- Holds the idler wheel at the free end of a belt-driven arm, and lets the fitter tension the belt.
- Datum, mm: y along the arm, z up, x across. The arm's beam has its side face at x = 84 and its underside at z = 490.
- Fixing points on that face: M4 threads at y = 48, z = 500 and 520.
- Wheel: on an M5 stud, axis along x at y = 48, z = 467. It runs under the beam, with the belt's middle at x = 71.
- The wheel must shift by at least 3 mm either way along y.
- Belt pull: the motor gives 0.42 N m on a 6.4 mm radius, 66 N. Allow this in both strands, 130 N along y.
- Solvent vapour, occasional splashes. 200 a year.

The wheel hangs below the beam while the threads are in its side, so a flat plate that reaches down past the edge joins them without a bend. It is laser cut from 3 mm stainless 304 and tumbled to take off the burr.

The plate is 28 mm wide and 73 mm high, from z = 455 to 528. The belt pulls 33 mm below the lower screw. There the stress in the plate's plane is 130 × 33 / 390 = 11 MPa.

The belt also runs 14.5 mm from the plate's middle plane and twists it with 1.9 N m. That gives about 22 MPa in shear, still low for this steel.

A slot 13 × 5.5 mm, lying along the belt, takes the stud. It lets the wheel move 4 mm each way: inwards to loop the belt on, outwards to tension it, and the stud's nut then clamps it. The screw holes are 4.5 mm and the corners rounded to 3 mm.

The part in FreeCAD (millimetres):

```python
"""Idler plate."""

import FreeCAD as App
import Part
from FreeCAD import Vector

BEAM_X = 74
BEAM_Z = 510
BEAM_W = 20
BEAM_RIGHT = BEAM_X + BEAM_W / 2
MAST_T = 3
BELT_Z = 467
Y_WHEELS = (48, 525)
X = Vector(1, 0, 0)
BOTH = (-1, 1)

IDLER_PLATE_SCREWS = [Vector(BEAM_RIGHT + MAST_T, Y_WHEELS[0], BEAM_Z + s * 10) for s in BOTH]


def holes(d, places, depth=12):
    return [Part.makeCylinder(d / 2, depth, p, -X) for p in places]


def slot(center, length, wide, depth=4):
    """A slot along Y, cut depth each way along X."""
    r = wide / 2
    h = length / 2 - r

    def point(y, z):
        return center + Vector(-depth, y, z)

    outline = Part.Wire([
        Part.makeLine(point(-h, -r), point(h, -r)),
        Part.Arc(point(h, -r), point(h + r, 0), point(h, r)).toShape(),
        Part.makeLine(point(h, r), point(-h, r)),
        Part.Arc(point(-h, r), point(-h - r, 0), point(-h, -r)).toShape(),
    ])
    return Part.Face(outline).extrude(X * (2 * depth))


y = Y_WHEELS[0]
plate = Part.makeBox(MAST_T, 28, BEAM_Z + 18 - (BELT_Z - 12), Vector(BEAM_RIGHT, y - 14, BELT_Z - 12))
corners = [e for e in plate.Edges if e.BoundBox.XLength > MAST_T / 2]
plate = plate.makeFillet(3, corners)
plate = plate.cut(slot(Vector(BEAM_RIGHT, y, BELT_Z), 13, 5.5))  # tensions the belt
for hole in holes(4.5, IDLER_PLATE_SCREWS):
    plate = plate.cut(hole)

result = plate
Part.show(result)
```
